A welding robot arm is bolted to the head of its stand through this part, which sits on a 250 mm square steel column with 8 mm walls and corners of 20 mm outside radius, and is permanently joined to it. On top it carries four steel pads, 76 mm square and 8 mm thick, centred on a 290 mm square; through each pad an M16 screw comes down and reaches 17 mm below the pad, and after joining, each pad is reamed to 10 mm right through at one point 28 mm from its screw: from the centre, at (145, 117), (−117, 145), (−145, −117) and (117, −145). Tilting moments reach 3 kN m in any direction; the yearly need is 300.

Four screws must find thread here, and a reamer must run out below the pads. Both point to a thick, weldable plate: S235, laser cut, then drilled and tapped.

At 20 thick the plate gives each M16 screw its full 17 mm of thread, just over one diameter. The threads go right through, so no chips stay in a blind hole. Strength is no issue: tilted across a diagonal, one screw pulls with 3,000 / 0.41 = 7.3 kN, 37 outside the column's corner, which makes about 19 MPa.

The plate is 390 square. The pads reach 183 from the centre, so 12 is left round them for a weld. Four 12 mm holes lie under the reamed points, so the 10 mm reamer cuts only the pad. A 160 hole in the middle saves 3 kg.

CAD program (CadQuery, mm):

```python
"""Top plate."""

import math
import cadquery as cq

CENTRE = (0, 0)


def polar(r, angle, at=CENTRE):
    return at[0] + r * math.cos(math.radians(angle)), at[1] + r * math.sin(math.radians(angle))


def corners(a, b, at=CENTRE):
    return [(at[0] + i * a / 2, at[1] + j * b / 2) for i, j in ((1, 1), (-1, 1), (-1, -1), (1, -1))]


PLATE_T = 20
TOP_PLATE = 390
FOOT_BOLTS = corners(290, 290)
PAD_DOWEL, FOOT_DOWEL = (0, -28), (10, 20)
PAD_DOWELS = [polar(PAD_DOWEL[1], 90 * (k + 1), at) for k, at in enumerate(FOOT_BOLTS)]

blank = (
    cq.Workplane("XY")
    .rect(TOP_PLATE, TOP_PLATE)
    .extrude(PLATE_T)
    .edges("|Z")
    .fillet(6)
)

result = (
    blank.faces(">Z")
    .workplane(origin=(0, 0, PLATE_T))
    .hole(160)
    # foot screws
    .pushPoints(FOOT_BOLTS)
    .hole(16)
    # room for the reamer
    .pushPoints(PAD_DOWELS)
    .hole(FOOT_DOWEL[0] + 2)
)
```
